Two carbon leaves of a prosthetic foot are clamped together by bolts from above. Each bolt needs a nut in the lower leaf, which is also the sole.

1. The stack under the bolt head is a 2 mm washer, a 6 mm upper leaf and a 6.5 mm lower leaf. The bolt is M8 × 14.
2. The nut goes in from below and may not stand out of the sole or touch the upper leaf.
3. The lower leaf may be drilled and recessed for it, but at least 3.5 mm must stay under clamping pressure, and that pressure may not pass 80 MPa.
4. Clamping force: up to 8.75 kN at 14 N m.
5. A workshop must be able to hold the nut while the bolt turns, with access only from the sole.
6. Damp shoes, sweat, contact with carbon.
7. 3,000 a year.

The sole must stay flat, so the nut has a flange that lies in a recess and a barrel that reaches up into the leaf for more thread. The flange is 18 mm across and 2.5 mm thick, which leaves 4 mm of leaf above it. Around an 11 mm hole it bears on about 153 mm², so 8.75 kN presses with 57 MPa.

The barrel is 3.7 mm long and ends 0.3 mm below the upper leaf, so the clamping force goes through the leaves and not through the nut. The bolt's tip stops 0.5 mm inside the sole, and about 5 mm of thread engages.

Two 2 mm holes, 14 mm apart in the flange, take a pin spanner. Stainless steel 316 suits the damp and the carbon. The nut is turned and tapped from cold-drawn bar, then drilled in a jig.

The part in FreeCAD (millimetres):

```python
"""T-nut. Origin on the face that bears in the lower leaf's recess; a pin spanner holds it while the bolt is tightened."""

import FreeCAD as App
import Part
from FreeCAD import Vector

LEAD_IN = 0.4
NUT_FLANGE_D, NUT_FLANGE_T, NUT_EDGE = 18, 2.5, 0.4
NUT_HOLE_D, NUT_PLAY, NUT_BARREL_LENGTH = 11, 0.15, 3.7
SPANNER_HOLE_D, SPANNER_PITCH = 2, 14
BOLT_D = 8

flange_r = NUT_FLANGE_D / 2
barrel_r = (NUT_HOLE_D - NUT_PLAY) / 2
bolt_r = BOLT_D / 2

# Half section, from the bore round the flange and up the barrel
profile = Part.makePolygon([
    Vector(bolt_r, 0, -NUT_FLANGE_T),
    Vector(flange_r - NUT_EDGE, 0, -NUT_FLANGE_T),
    Vector(flange_r, 0, -NUT_FLANGE_T + NUT_EDGE),
    Vector(flange_r, 0, 0),
    Vector(barrel_r, 0, 0),
    Vector(barrel_r, 0, NUT_BARREL_LENGTH - LEAD_IN),
    Vector(barrel_r - LEAD_IN, 0, NUT_BARREL_LENGTH),
    Vector(bolt_r + LEAD_IN / 2, 0, NUT_BARREL_LENGTH),
    Vector(bolt_r, 0, NUT_BARREL_LENGTH - LEAD_IN / 2),
    Vector(bolt_r, 0, -NUT_FLANGE_T),
])
nut = Part.Face(profile).revolve(Vector(0, 0, 0), Vector(0, 0, 1), 360)

for x in (SPANNER_PITCH / 2, -SPANNER_PITCH / 2):
    nut = nut.cut(Part.makeCylinder(SPANNER_HOLE_D / 2, NUT_FLANGE_T + 2, Vector(x, 0, -NUT_FLANGE_T - 1)))

result = nut
Part.show(result)
```
